- Rubbing face inside the outer plate of a front derailleur's cage; it meets the chain when the cage pushes it down to the small ring.
- The plate is 1.5 mm steel. Datum: the lower end of its neck's rear edge; x forward, z up. That edge runs from z 0 to a bend at z 5.2. The inside corner at z 0 is rounded to 2.5 mm; the datum is where its two edges would meet.
- The plate has a window with corners at (11.5, −9.3), (21.7, −9.5), (21.7, −5.1) and (11.5, −0.7), rounded to about 2.3 mm.
- The opposite plate is 12 mm away, and a 6.2 mm chain runs between.
- It must go on by hand, without tools or loose parts, and stay on under the chain's rubbing.
- Wet, gritty, sometimes oily.
- 30,000 a year.

Acetal slides well on steel, shrugs off oil and water, and is springy enough to snap on, so the insert is one moulding.

A plate 1.2 mm thick lies on the steel and leaves 10.8 mm for the chain. A lug fills the window with 0.15 mm of play all round and takes the chain's drag. It stands 0.8 mm proud outside, and is hollowed from the rubbing side to keep a 1.2 mm skin, so it doesn't sink as it cools.

Two catches hold it. A barb reaches 0.5 mm beyond the window's front edge and is tucked in first. Then the plate bows, and a hook with a sloped lead snaps 0.6 mm over the neck's rear edge. Both leave 0.05 mm over the sheet. Openings through the plate let the mould form them without side slides.

The hook is 2.4 mm long and ends at z 1.5, where its post clears the round at the foot of the neck by 0.2 mm, more than the lug's play. If it reached 1 mm lower, the post would run 0.07 mm into the round, and would take the chain's drag before the lug could.

The part in FreeCAD (millimetres):

```python
"""Insert. x is forward, y up (the brief's z), and z outward through the steel from its inside face; the brief's datum is at (-12.4, 44.3)."""

from math import cos, radians, tan
import FreeCAD as App
import Part
from FreeCAD import Vector

SHEET = 1.5
NECK_REAR = -12.4
FRONT_WINDOW = [(-0.9, 35, 2.4), (9.3, 34.8, 2.3), (9.3, 39.2, 2.3), (-0.9, 43.6, 2.4)]
INSERT_T, INSERT_PLAY, LUG_PROUD, HOOK_T = 1.2, 0.15, 0.8, 1.1
HOOK_REAR, HOOK_FRONT, HOOK_Z, HOOK_H, HOOK_LEAD = -14.1, -11.8, 47, 2.4, 0.8
BARB, BARB_Z, BARB_H = 0.5, 37.3, 1.6
INSERT_PLATE = [(-14.4, 43.3, 0.8), (-9.8, 42.5, 1.5), (-9.8, 33.2, 2), (10.8, 33.2, 2), (10.8, 41, 2), (1, 47, 2), (-1, 49.4, 1), (-14.4, 49.4, 0.8)]
LUG_HOLLOW, LUG_HOLLOW_R = [(1.6, 37.5), (6, 37.4), (1.6, 39.9)], 1.1


def outline(corners):
    """A face from corners (x, y) or (x, y, radius)."""
    points, bends = [Vector(*c[:2]) for c in corners], []
    for before, point, after, corner in zip(points[-1:] + points, points, points[1:] + points[:1], corners):
        into, onward = (point - before).normalize(), (after - point).normalize()
        radius, half = sum(corner[2:]), into.getAngle(onward) / 2
        back = radius * tan(half)
        middle = point + (onward - into).normalize() * (radius / cos(half) - radius)
        bends.append((point - into * back, middle, point + onward * back))
    edges = []
    for previous, (start, middle, end) in zip(bends[-1:] + bends, bends):
        edges.append(Part.LineSegment(previous[2], start).toShape())
        if (end - start).Length > 1e-6:
            edges.append(Part.Arc(start, middle, end).toShape())
    return Part.Face(Part.Wire(edges))


def profile(corners, y, width):
    """A solid from corners in x and z, with its width centred on y."""
    solid = outline(corners).extrude(Vector(0, 0, width))
    return solid.rotated(Vector(0, 0, 0), Vector(1, 0, 0), 90).translated(Vector(0, y + width / 2, 0))


CATCH, POST_X, LUG_FRONT = SHEET + 0.05, NECK_REAR - 0.2, FRONT_WINDOW[1][0]


def opening(x, z, height):
    """An opening through which the mould forms the hook or the barb."""
    inner, outer = height / 2 + 0.35, height / 2 + 0.1
    # the wedge narrows along its own y, which is then turned to z
    wedge = Part.makeWedge(
        0, -INSERT_T, -inner, -outer, 0,
        1.1 + 0.35, CATCH, inner, outer, 1.1 + 0.1,
    )
    return wedge.rotated(Vector(0, 0, 0), Vector(1, 0, 0), 90).translated(Vector(x, z, 0))


lug_top, hook_top = SHEET + LUG_PROUD, CATCH + HOOK_T

plate = outline(INSERT_PLATE).extrude(Vector(0, 0, -INSERT_T))

lug = outline(FRONT_WINDOW).makeOffset2D(-INSERT_PLAY).extrude(Vector(0, 0, lug_top))
lug = lug.makeFillet(0.4, [e for e in lug.Edges if e.BoundBox.ZMin > SHEET])

# hook that snaps round the neck's rear edge as the plate bows, clear of the round at the neck's foot
hook = profile(
    [
        (HOOK_REAR, 0),
        (POST_X, 0),
        (POST_X, CATCH),
        (HOOK_FRONT, CATCH),
        (HOOK_FRONT, hook_top - HOOK_LEAD),
        (HOOK_FRONT - HOOK_LEAD, hook_top),
        (HOOK_REAR, hook_top, 0.5),
    ],
    HOOK_Z,
    HOOK_H,
)

# barb that is tucked over the window's front edge first
barb = profile(
    [
        (LUG_FRONT - 1.2, CATCH),
        (LUG_FRONT + BARB, CATCH),
        (LUG_FRONT + BARB, CATCH + 0.3),
        (LUG_FRONT - 0.1, lug_top),
        (LUG_FRONT - 1.2, lug_top),
    ],
    BARB_Z,
    BARB_H,
)

# the hollow behind the lug
hollow_h = SHEET + LUG_PROUD
hollow_core = outline(LUG_HOLLOW)
hollow_foot = hollow_core.makeOffset2D(LUG_HOLLOW_R).OuterWire
hollow_end = hollow_core.makeOffset2D(LUG_HOLLOW_R - hollow_h * tan(radians(2))).OuterWire
hollow = Part.makeLoft(
    [
        hollow_foot.translated(Vector(0, 0, -INSERT_T)),
        hollow_end.translated(Vector(0, 0, hollow_h - INSERT_T)),
    ],
    True,
    True,
)

result = (
    plate.fuse([lug, hook, barb])
    .cut(hollow)
    .cut(opening(POST_X, HOOK_Z, HOOK_H))
    .cut(opening(LUG_FRONT - 0.7, BARB_Z, BARB_H))
    .removeSplitter()
)
Part.show(result)
```
